- Holds the hinge of a sprung flap on the back of a pallet truck. The pallet pushes the flap, and a switch reports that it is seated.
- Mounting face: a flat 4 mm steel cover with two M4 threads, 100 apart.
- Hinge axis: level with those threads, 13 out from the cover, on a pin of 6.
- The flap reaches round the bracket. The inner faces of its two cheeks are 176 apart, and the inside of its front is 22 from the cover, with bends of 2 inside radius.
- Hinge load: about 100 N.
- Indoors. The flap swings a few degrees at each pallet.
- Make 300 a year.

Two hinge points have to stand off a flat cover, close inside the flap's cheeks. One 2 mm strip of S235, folded to a shallow U, gives both and its own mounting face.

It is 171 wide outside, so each cheek has 2.5 of room. The ears stand 19.5 out, 2.5 short of the flap's front, and stay clear of its bends.

The hinge hole of 6.2 is drilled through both ears after folding. Any error in the bends then can't put the two holes out of line. It leaves 3.4 of metal to the ear's end, which is ample for 50 N an ear.

The strip is 24 high, with the hinge axis and two 4.5 screw holes on its middle line.

CAD program (CadQuery, mm):

```python
"""Flap bracket. y = 0 is the cover's outer face; z is the height above the ground, with the hinge axis and the threads at 628."""

import cadquery as cq

FLAP_AXIS = (13, 628)
FLAP_HALF = 90
FLAP_Y = 22
FLAP_T = 2
FLAP_PIN_D = 6
FLAP_BRACKET_HOLES = [(-50, 628), (50, 628)]
CLEARANCE = {3: 3.4, 4: 4.5, 5: 5.5, 6: 6.6, 8: 9, 10: 11, 12: 13.5}

y, z = FLAP_AXIS
half, reach = FLAP_HALF - 2 * FLAP_T - 0.5, FLAP_Y - 2.5
inner = half - FLAP_T

bracket = (
    cq.Workplane("XY", origin=(0, 0, z - 12))
    .polyline(
        [
            (-half, reach),
            (-half, 0),
            (half, 0),
            (half, reach),
            (inner, reach),
            (inner, FLAP_T),
            (-inner, FLAP_T),
            (-inner, reach),
        ]
    )
    .close()
    .extrude(24)
    .edges("|Z and >>Y[1]")
    .fillet(FLAP_T)
    .edges("|Z and <Y")
    .fillet(2 * FLAP_T)
)

pin_holes = (
    cq.Workplane("YZ", origin=(-half, 0, 0))
    .center(y, z)
    .circle((FLAP_PIN_D + 0.2) / 2)
    .extrude(2 * half)
)
screw_holes = (
    cq.Workplane("XZ")
    .pushPoints(FLAP_BRACKET_HOLES)
    .circle(CLEARANCE[4] / 2)
    .extrude(-FLAP_T)
)

result = bracket.cut(pin_holes).cut(screw_holes)
```
